The console of an exercise machine sits on a round steel tube, 63.5 mm across, that leans 40 degrees forward, and this part joins the two. Take the centre of the console's 22 mm cable bush as datum, with "up" along the tube. The console has screw seats for 4.2 mm screws 44 mm to either side, at 22 mm up and 20 mm down. The tube ends 34 mm up. A battery door begins 39.5 mm up, and a socket sits 66 mm to one side. The cable runs through the bush into the tube. A user who hangs on the console's grips puts up to 300 N on a screw. We build 20,000 machines a year, for dry rooms.

A flat plate welded along the tube is enough; a folded bracket would add a bend and carry nothing more. It is blanked and pierced from 4 mm S235, which welds to the tube and takes the same coat.

At 110 x 66 mm it holds all four screws with over 10 mm from hole centre to edge. It stays 1 mm short of the tube's end and below the battery door, and its side stops 11 mm before the socket's centre.

The screws pull well outside the tube. On the tube's line, 44 mm from a screw, the cable hole leaves 22 mm of half the plate's depth: 300 x 44 / 59 = about 225 MPa, just under the 235 MPa that S235 bears.

The 22 mm hole matches the bush, so the cable meets no steel edge. The 5 mm screw holes leave 0.8 mm to line up with the moulded console. The corners are rounded to 12 mm.

The model, in CadQuery:

```python
"""Console plate. y runs up the tube and z toward the console; the origin is on the face that meets the tube, 24 mm up from the cable bush's centre."""

import cadquery as cq

WIRE_HOLE = 22
CONSOLE_PLATE = (110, 66, 4)
CONSOLE_SCREW_X = 44
CONSOLE_WIRE = -24
CONSOLE_SCREWS = [(x, y) for x in (-CONSOLE_SCREW_X, CONSOLE_SCREW_X) for y in (-2, -44)]

result = (
    cq.Workplane("XY")
    .center(0, CONSOLE_WIRE)
    .box(*CONSOLE_PLATE, centered=(True, True, False))
    .edges("|Z")
    .fillet(12)
    .faces(">Z")
    .workplane(origin=(0, 0, 0))
    .pushPoints([(0, CONSOLE_WIRE)])
    .hole(WIRE_HOLE)
    .pushPoints(CONSOLE_SCREWS)
    .hole(5)
)
```
